- Floating grip at the end of a pool robot's retrieval cord, used from the pool's edge.
- The user takes it by hand or catches it with an ordinary pole hook, then lifts the robot: 60 N.
- Cord: 3 mm braided polypropylene, tied on. Spare cord should wind up on the handle, and its end should stay put.
- A foam ball, 36 mm in diameter with a 4 mm hole through its middle, belongs on it for extra lift and must stay on.
- It should stand by itself on a flat surface.
- Sunlight and chlorinated water, year after year.
- 50,000 a year.

Polypropylene is lighter than water, so the handle floats even if the foam ball is lost. It must be a UV-stabilised grade for pool water: the plain kind turns brittle in the sun.

The grip is a flat triangle, 4.2 mm thick, with a band 13 mm wide. Openings remain at its corners for a pole hook: two of them pass a hook up to 12 mm thick, the third is halved by a rib. A cup in the middle takes the lower half of the ball. A peg rises from it, 4.8 mm thick at the bottom and about 4 at the tip: the ball starts easily and grips over its lower half, without glue.

Below the cup a stem of 16 × 4 mm leads to a flange of 56 × 40 mm. The handle stands on this flange, and spare cord winds round the stem above it. A notch in the flange's edge holds the spare cord's end.

The cord is tied through an eye 6 mm wide in the stem. Beside it 10 × 4 mm remain, so a straight pull of 60 N gives 1.5 MPa. But the cord has to pass the flange: in the notch it would run 14 mm beside the stem's middle, and with the handle held level 60 N would bend the stem with 850 N mm. That would add 32 MPa beside the eye, which is about where polypropylene yields. So the cord to the robot has a slot of its own: opposite the notch, 4 mm wide and open from the edge right up to the stem. There the cord runs 3.5 mm beside the middle, and bending and pull together give 9.4 MPa. The slot alone doesn't hold a slack cord: if it slips out and lies over the flange's edge, it runs 21.5 mm beside the middle, and 60 N bend the stem with 48 MPa, beyond yield. So the first turn of the spare cord goes round the stem and the loaded cord together, close above the flange, and keeps it in the slot. The notch is only for the end of the spare cord, which carries no load. Two slides form the winder and the underside of triangle and cup.

The part in CadQuery (millimetres):

```python
"""Handle. A triangle for hand or pole hook, round a cup that holds a float. It stands on the flange of the winder for spare cord."""

import math
import cadquery as cq

WALL = 2.4
THIN = 2.0
DRAFT, FINE = 1.0, 0.6  # of walls; of ribs, bosses and bores
CORD_D = 3
FLOAT_D, FLOAT_BORE = 36, 4
HANDLE_R, HANDLE_BAND, HANDLE_T, HANDLE_Z, HANDLE_CORNER = 32.5, 13, 4.2, 36, 56  # its triangle: to the sides, band, thick, top, to the corners
WINDER, WINDER_STEM, WINDER_EYE = (56, 40), (16, 4), (6, 7, 9)  # flange; stem: wide, thick; eye: wide, high, z


def slope(degrees):
    return math.tan(math.radians(degrees))


def peg(d, z0, z1, draft=FINE):
    """A boss of diameter d at z0, narrowing toward z1."""
    high = z1 - z0
    return cq.Workplane(obj=cq.Solid.makeCone(d / 2, d / 2 - high * slope(draft), high, cq.Vector(0, 0, z0)))


def triangle(r, turn, draft):
    return (
        cq.Workplane("XY", origin=(0, 0, low))
        .polygon(3, 4 * r)
        .workplane(offset=HANDLE_T)
        .polygon(3, 4 * (r - HANDLE_T * slope(draft)))
        .loft(ruled=True)
        .rotate((0, 0, 0), (0, 0, 1), turn)
    )


low, cup = HANDLE_Z - HANDLE_T, FLOAT_D / 2 + 0.1
(wide, thick), (eye_wide, eye_high, eye_z) = WINDER_STEM, WINDER_EYE

handle = (
    triangle(HANDLE_R, 90, DRAFT)
    .intersect(triangle(HANDLE_CORNER, 38, DRAFT))
    .faces(">Z")
    .edges()
    .chamfer(1)
    .cut(triangle(HANDLE_R - HANDLE_BAND, 90, -DRAFT))
)

# a rib from the cup to the triangle's corner, thicker toward its root
rib_long, rib_high = 2 * (HANDLE_R - HANDLE_BAND) + 2, HANDLE_T - 0.5
root = 2 * rib_high * slope(FINE)
rib = (
    cq.Workplane("XY", origin=(0, rib_long / 2, low))
    .rect(3.5 + root, rib_long + root)
    .extrude(rib_high, taper=FINE)
)
handle = handle.union(peg(2 * (cup + THIN), low, HANDLE_Z, DRAFT)).union(rib)

# the flange, with a notch that holds the spare cord's end
notch_wide, notch_high = CORD_D + 5, 24
notch_end = notch_wide / 2 - notch_high / slope(82)
notch_y = -WINDER[1] / 2
notch = (
    cq.Workplane("XY")
    .polyline([
        (-notch_wide / 2, notch_y - notch_high / 2),
        (notch_wide / 2, notch_y - notch_high / 2),
        (notch_end, notch_y + notch_high / 2),
        (-notch_end, notch_y + notch_high / 2),
    ])
    .close()
    .extrude(WALL)
)
# a slot leads the loaded cord close along the stem
slot = (
    cq.Workplane("XY")
    .center(0, thick / 2 + WINDER[1] / 4)
    .rect(CORD_D + 1, WINDER[1] / 2)
    .extrude(WALL)
)
flange = (
    cq.Workplane("XY")
    .rect(*WINDER)
    .extrude(WALL)
    .edges("|Z")
    .fillet(WINDER[1] / 2 - 4)
    .cut(notch)
    .cut(slot)
)

# between the handle's triangle and its winder's flange, in front and behind
y = 100
fall = y * slope(FINE)
under_handle = (
    cq.Workplane("YZ")
    .polyline([
        (0, WALL),
        (y, WALL - fall),
        (y, low + fall),
        (0, low),
        (-y, low + fall),
        (-y, WALL - fall),
    ])
    .close()
    .extrude(220, both=True)
)
handle = handle.union(flange).cut(under_handle)

bowl = cq.Workplane("XY", origin=(0, 0, HANDLE_Z)).sphere(cup + THIN - 0.2, angle1=-90, angle2=0)
stem_top = HANDLE_Z - cup + 1
stem = (
    cq.Workplane("XZ")
    .center(0, (1 + stem_top) / 2)
    .rect(wide, stem_top - 1)
    .extrude(thick / 2, both=True, taper=DRAFT)
)
eye = (
    cq.Workplane("XY", origin=(0, 0, eye_z))
    .box(eye_wide, 2 * thick, eye_high)
    .edges("|Y")
    .fillet(2)
)
handle = (
    handle.union(bowl)
    .union(stem)
    .cut(eye)
    .cut(cq.Workplane("XY", origin=(0, 0, HANDLE_Z)).sphere(cup))
    .union(peg(FLOAT_BORE + 0.8, HANDLE_Z - cup - 1, HANDLE_Z + FLOAT_D / 2 - 0.5))  # the float is pressed on it
)

result = handle
```
